- Permanently holds a stack of moulded plastic case halves together, 36 mm thick overall. Four are used in each of two stacks.
- Holes are 2.5 mm at the outer faces and widen slightly inwards.
- Each end has a flat plastic seat, 4.2 mm wide and 1 mm below the face. The two stacks are mounted face to face, so nothing may stand out.
- The seats must not crack or be crushed when it is closed.
- One stack must stay shut while an arc from a 4,500 A fault vents inside; that pressure is still to be measured.
- Indoors, -5 to 40 °C. The case is never reopened.
- 4,000,000 a year.

Plastic seats ask for a fastener that closes with little force. I use brass tube, 2.4 mm outside with a 0.3 mm wall, sawn to length and flared at both ends once it is in the case. The tube has 2.0 mm² of metal to turn over, where a solid pin of the same diameter has 4.5 mm² to upset, and the seat under each flange is only about 5 mm².

The flanges are 3.6 mm wide, so their rims stretch by at least half (3.6 / 2.4). That needs a ductile metal, hence C260, and the tube must be annealed: soft, it stretches by some 60% before it breaks, hard-drawn by only about a tenth. But the middle of the wall, 2.1 mm across, must stretch by 71% (3.6 / 2.1), so even soft tube has no margin on that figure and the rims may split. Trial flares must show that they don't; if they do, the flanges must be narrower.

Between the flanges it grips 34 mm: the 36 mm stack less two 1 mm seats. Each flange is 0.3 mm thick and stays 0.7 mm below the face, so the stacks can lie flat against each other. Holding against the arc's pressure is to be tested.

The model, in build123d:

```python
"""Rivet."""

from build123d import *

PITCH = 18
RIVET_D = 2.4
RIVET_WALL = 0.3
RIVET_HEAD = 3.6
RIVET_SINK = 1


def shape(points):
    with BuildSketch(mode=Mode.PRIVATE) as sketch:
        with BuildLine():
            Polyline(points, close=True)
        make_face()
    return sketch.sketch


def spun(profile, axis=Axis.Z):
    """A round piece from its half section (radius, height)."""
    with BuildPart() as piece:
        with BuildSketch(Plane.XZ):
            add(shape(profile))
        revolve(axis=axis)
    return piece.part


bore, grip = RIVET_D / 2 - RIVET_WALL, PITCH - RIVET_SINK
upper = [(RIVET_D / 2, grip), (RIVET_HEAD / 2, grip), (RIVET_HEAD / 2, grip + RIVET_WALL), (bore, grip + RIVET_WALL)]

result = spun(upper + [(r, -z) for r, z in reversed(upper)])
```
